This lid closes a kit can under a drone and carries three ball releases. Datum: can axis, at its rim; x forward, y left.

- Can: 150 mm outside, 1.6 mm wall, four radial M3 screws 6 mm below the rim, 90 degrees apart, the first at 45 degrees to x.
- Hung from four 8 mm posts with M4 threads, ends at (±30, ±12), 30 mm up.
- Releases face left, right and rear; the side ones sit 15 mm forward of the axis. In each, measured outward and up: cradle hinge (101, 11), pawl pin (65, 47), servo shaft (67, 33). Pins are 4 mm. The cradle is 29.4 mm wide at its hinge, the pawl 10 mm. The servo is 35 x 15 mm, screws 42 mm apart.
- Stop the cradle at 86 degrees open, and the pawl at 0 and 21. Seat the pawl's 6 mm spring.

At 3 g each hinge pulls down about 155 N and each pawl pin up about 110 N. Sixty a year.

So many pins, stops and seats in one piece, sixty times a year, call for printing in PA12. It also keeps each hinge, pawl and servo in register without any fitting.

Each release sits between two cheeks, 5 mm thick and 30 mm apart, with 4.2 mm holes for both pins. One cheek has the servo's window. The other's edge stops the shut pawl. A block between them seats the spring and stops the open pawl, and a web stops the cradle.

The hinge's pull and the pawl's push form a couple that would bend a thin shell, so the cheeks of all three releases run on inside the lid as 2.5 mm ribs.

The roof is 8 mm thick where the posts bolt on, with recesses from below for the screw heads. From there the lid slopes out to the can, and a 146.4 mm spigot with bosses for M3 inserts enters it.

CAD program (FreeCAD, mm):

```python
"""Canister lid.

The origin is on the can's axis at its underside, 132 mm below the rim; x points forward, z up.
Each release is drawn with x outward and z up from its ball's centre, 187 mm out from the can's axis and 66 mm above the rim.
"""

import FreeCAD as App
import Part
from FreeCAD import Vector
from math import cos, radians, sin

HEAD_BORE = 6
CAN_X = -15
CAN_Z = 50
CAN_D = 150
CAN_H = 132
CAN_WALL = 1.6
LID_H = 30
LID_TOP = 84
LID_ROOF = 8
LID_SPIGOT = 12
CAN_POST = (30, 12)
LID_RIB, LID_COUNTERBORE = 2.5, 8
BALL_Z = 248
BALL_SIDE = 187
BALL_REAR = -202
HINGE, HINGE_D, HINGE_BOSS, HINGE_PLAY, SIDE_PLAY, CRADLE_SWING = (-86, -55), 4, 14, 0.2, 0.3, 86
KEEL = [(-99, -68), (-84, -76), (-52, -82), (-5, -86), (26, -80), (49, -61)]
PAWL_AT = (-122, -19)
PAWL_R = 25
PAWL_T = 10
PAWL_SWING = 21
RELEASE_AT = (-128.3, -39)
LATCH_SPRING, LATCH_SPRING_ARM, LATCH_SPRING_SEAT = (6, 0.6, 20), 9, (6.5, 2)  # outside, wire and fitted length; from the pawl's pivot; both pockets
LATCH_AT = (-120, -33)
CHEEK_IN = 15
CHEEK_REACH = -150
CHEEK_STOP = (-111, -73)
SERVO = (35, 30, 15)
SERVO_SCREW = 21
BRACKET_T = 5
SERVO_X = (SERVO[2] - SERVO[0]) / 2  # the case's middle, from the output
CLEAR = {2.5: 2.9, 3: 3.4, 4: 4.5, 6: 6.6}
X, Y, Z = Vector(1, 0, 0), Vector(0, 1, 0), Vector(0, 0, 1)


def four(x, y):
    return [(x, y), (-x, y), (-x, -y), (x, -y)]


def circle_of(d, count, start=0):
    return [(d / 2 * cos(radians(start + k * 360 / count)), d / 2 * sin(radians(start + k * 360 / count))) for k in range(count)]


def profile(points, y=0):
    """A face through points (x, z), square to the y axis."""
    corners = [Vector(x, y, z) for x, z in points]
    return Part.Face(Part.makePolygon(corners + corners[:1]))


def plate(points, y, thickness):
    """A plate with the outline (x, z), from y towards +y."""
    return profile(points, y).extrude(Y * thickness)


def turned(points):
    """A piece turned about z from its half section (r, z)."""
    return profile(points).revolve(Vector(0, 0, 0), Z, 360)


def swung(point, pivot, angle):
    """A point (x, z) of cradle or pawl, when that has opened by the angle."""
    centre = Vector(pivot[0], 0, pivot[1])
    return centre + App.Rotation(Y, angle).multVec(Vector(point[0], 0, point[1]) - centre)


CAN_SCREWS = [Vector(x, y, 0) / (CAN_D / 2) for x, y in circle_of(CAN_D, 4, 45)]  # outward directions
BALL_PLACES = [
    App.Placement(Vector(0, BALL_SIDE, BALL_Z), App.Rotation(Z, 90)),
    App.Placement(Vector(0, -BALL_SIDE, BALL_Z), App.Rotation(Z, -90)),
    App.Placement(Vector(BALL_REAR, 0, BALL_Z), App.Rotation(Z, 180)),
]
CHEEK_OUT = CHEEK_IN + BRACKET_T
PAWL_Y = SIDE_PLAY - CHEEK_IN + PAWL_T / 2  # the pawl runs along one cheek, which leaves room for the cam on the servo's shaft
PAWL_RELEASE = Vector(RELEASE_AT[0] - PAWL_AT[0], 0, RELEASE_AT[1] - PAWL_AT[1])
PAWL_HALF = PAWL_R - PAWL_RELEASE.Length
PAWL_ALONG = PAWL_RELEASE / PAWL_RELEASE.Length
PAWL_BACK = App.Rotation(Y, 90).multVec(PAWL_ALONG)


def servo_window(x, z, y, depth):
    """The window and the screws' pilot holes of a servo whose middle is at (x, z), from y towards +y."""
    wide, high = SERVO[0] + 0.6, SERVO[2] + 0.6
    window = Part.makeBox(wide, depth, high, Vector(x - wide / 2, y, z - high / 2))
    return [window] + [Part.makeCylinder(0.85, depth, Vector(x + u, y, z), Y) for u in (-SERVO_SCREW, SERVO_SCREW)]


def holder_cheeks():
    """Two cheeks for the pins of cradle and pawl. One carries the servo, the other's edge stops the shut pawl; a block seats its spring and stops it open, and a web stops the open cradle."""
    (x, z), boss, rim, roof = HINGE, HINGE_BOSS / 2, CAN_Z + CAN_H - BALL_Z + 0.5, CAN_Z + CAN_H + LID_H - BALL_Z
    servo, reach, high, crown = LATCH_AT[0] - SERVO_X, SERVO_SCREW + 4, LATCH_AT[1] + SERVO[2] / 2 + 4, PAWL_AT[1] + boss
    shut, wide, under = RELEASE_AT[0] + HINGE_D / 2, swung(RELEASE_AT, PAWL_AT, PAWL_SWING).x - PAWL_HALF, RELEASE_AT[1] - HINGE_D
    foot = [(CHEEK_REACH, rim), (CHEEK_STOP[0], rim), CHEEK_STOP, (x - boss, CHEEK_STOP[1]), (x + boss, z - boss / 2), (x + boss, z + boss / 2)]
    keel = [swung(point, HINGE, CRADLE_SWING) for point in KEEL[1:3]]
    pocket = Vector(PAWL_AT[0], PAWL_Y, PAWL_AT[1]) + PAWL_ALONG * LATCH_SPRING_ARM + PAWL_BACK * (PAWL_HALF + LATCH_SPRING[2] - 2 * LATCH_SPRING_SEAT[1])
    lower, upper = pocket + PAWL_ALONG * (PAWL_T / 2), pocket - PAWL_ALONG * (PAWL_T / 2)

    stop_cheek = plate(foot + [(PAWL_AT[0] + boss, crown), (shut, crown), (shut, under), (CHEEK_REACH, under)], -CHEEK_OUT, BRACKET_T)
    # the cam screw's way in
    stop_cheek = stop_cheek.cut(Part.makeCylinder(HEAD_BORE / 2, BRACKET_T, Vector(LATCH_AT[0], -CHEEK_OUT, LATCH_AT[1]), Y))

    servo_cheek = plate(foot + [(servo + reach, high), (PAWL_AT[0] + boss, crown), (shut, crown), (servo - reach, high), (CHEEK_REACH, roof)], CHEEK_IN, BRACKET_T)
    servo_cheek = servo_cheek.cut(servo_window(servo, LATCH_AT[1], CHEEK_IN, BRACKET_T))

    spacer = Part.makeCylinder(HINGE_D, 2 * (CHEEK_IN - SIDE_PLAY) - PAWL_T, Vector(PAWL_AT[0], CHEEK_IN, PAWL_AT[1]), -Y)

    block = plate([(CHEEK_REACH, rim), (wide, rim), (wide, LATCH_AT[1]), (lower.x, lower.z), (upper.x, upper.z), (CHEEK_REACH, upper.z + 2)], PAWL_Y - PAWL_T / 2, PAWL_T)
    block = block.cut(Part.makeCylinder(LATCH_SPRING_SEAT[0] / 2, LATCH_SPRING_SEAT[1], pocket, PAWL_BACK))

    web = plate([(CHEEK_REACH, rim + 2), (CHEEK_REACH, rim), (CHEEK_STOP[0], rim), CHEEK_STOP, (x, CHEEK_STOP[1]), (x, rim - 2), (CHEEK_STOP[0], rim + 2)], -CHEEK_IN, 2 * CHEEK_IN)
    web = web.cut(plate([(p.x, p.z) for p in (keel[0], keel[1], keel[1] + X * 30, keel[0] + X * 30)], -CHEEK_IN, 2 * CHEEK_IN))

    pins = [Part.makeCylinder((HINGE_D + HINGE_PLAY) / 2, 2 * CHEEK_OUT, Vector(u, -CHEEK_OUT, w), Y) for u, w in (HINGE, PAWL_AT)]
    return stop_cheek.multiFuse([servo_cheek, spacer, block, web]).removeSplitter().cut(pins)


r, spigot, top = CAN_D / 2, CAN_D / 2 - CAN_WALL - 0.2, CAN_H + LID_H
cheeks = holder_cheeks()
holders = [App.Placement(Vector(-CAN_X, 0, -CAN_Z), App.Rotation()) * place for place in BALL_PLACES]

room = turned([(0, CAN_H - LID_SPIGOT), (spigot - 2.5, CAN_H - LID_SPIGOT), (spigot - 2.5, CAN_H + 2), (LID_TOP / 2 + 3, top - LID_ROOF), (0, top - LID_ROOF)])
for holder in holders[1:]:
    for side in (1, -1):
        corner = Vector(CHEEK_REACH - CAN_D, side * (CHEEK_IN + BRACKET_T / 2) - LID_RIB / 2, CAN_Z + top - BALL_Z - LID_H - LID_SPIGOT)
        rib = Part.makeBox(2 * CAN_D, LID_RIB, LID_H + LID_SPIGOT, corner)
        room = room.cut(rib.transformed(holder.toMatrix()))
for x, y in four(*CAN_POST):
    room = room.cut(Part.makeCylinder(LID_COUNTERBORE / 2 + LID_RIB, LID_H + LID_SPIGOT, Vector(x, y, CAN_H - LID_SPIGOT)))

lid = turned([(0, top), (LID_TOP / 2, top), (r, CAN_H + 2), (r, CAN_H), (spigot, CAN_H), (spigot, CAN_H - LID_SPIGOT + 1), (spigot - 1, CAN_H - LID_SPIGOT), (0, CAN_H - LID_SPIGOT)])
lid = lid.multiFuse([cheeks.transformed(holder.toMatrix()) for holder in holders]).removeSplitter()
lid = lid.cut(room)

screw_z = Vector(0, 0, CAN_H - LID_SPIGOT / 2)
lid = lid.multiFuse([Part.makeCylinder(4.5, 7, screw_z + out * (spigot - 1), -out) for out in CAN_SCREWS]).removeSplitter()
lid = lid.cut([Part.makeCylinder(4 / 2, 8, screw_z + out * spigot, -out) for out in CAN_SCREWS])

for x, y in four(*CAN_POST):
    lid = lid.cut(Part.makeCylinder(CLEAR[4] / 2, LID_ROOF, Vector(x, y, top - LID_ROOF)))
    lid = lid.cut(Part.makeCylinder(LID_COUNTERBORE / 2, LID_H + LID_SPIGOT - LID_ROOF, Vector(x, y, CAN_H - LID_SPIGOT)))

result = lid.removeSplitter()
Part.show(result)
```
